Two stops on the lifting deck must bring a cage that is up to 10 mm too far back to within 3 mm of its mark, and then keep it there.

Heights are from the floor. The deck's top rises from 190 to 240. The cage's underside is at 218 while it stands on its casters, which roll freely forwards and back. The deck's pads, 8 mm high, then lift it. With the deck down, the robot drives under the cage, stops included.

Each stop is held at an M8 thread in a 6 mm plate under the deck's 2 mm sheet. The thread's axis is 21 mm behind the rear edge of a cage on its mark. The opened rear lid lies back on the stops. In a hard stop while reversing, the cage pushes with 520 N, possibly on one stop alone. 120 a year.

The deck's own rise can do the moving if the stop is a cone. It is turned from free-cutting steel and blackened: 38 mm in diameter up to 11 mm, then tapering to 22 at a height of 20.

With the deck down the tip is at 210, 8 below the cage. A cage 10 mm too far back has its edge 11 mm ahead of the axis, just at the tip's radius, so the tip rises behind it. The cone then pushes it 8 mm forward. The full diameter arrives after 17 mm of rise, while the pads touch only after 20, so the cage is still rolling on its casters.

Lifted, the cage stands 8 above the deck and meets the last 3 mm of the cylinder after 2 of play. 520 N at about 9.5 mm is 5 Nm, which the 38 mm foot turns into some 260 N on the screw. An M8 countersunk screw leaves the tip flat for the lid.

The part in CadQuery (millimetres):

```python
"""Cage stop. Passes under the cage with the deck down. Rising, its cone moves a cage that stands up to 10 too far aft, and then keeps it from moving aft again. Its foot, z = 0, stands on the deck's top."""

import cadquery as cq

CLEAR = {3: 3.4, 4: 4.5, 5: 5.5, 6: 6.6, 8: 9}
SINK = {4: 9, 8: 18}  # countersinks for ISO 10642
CAGE_STOP = (38, 11)
CAGE_STOP_TIP = (22, 20)


def cage_stop_section():
    (foot, shoulder), (tip, high) = CAGE_STOP, CAGE_STOP_TIP
    return [(CLEAR[8] / 2, 0), (foot / 2, 0), (foot / 2, shoulder), (tip / 2, high), (SINK[8] / 2, high), (CLEAR[8] / 2, high - (SINK[8] - CLEAR[8]) / 2)]


result = cq.Workplane("XZ").polyline(cage_stop_section()).close().revolve(360, (0, 0), (0, 1))
```
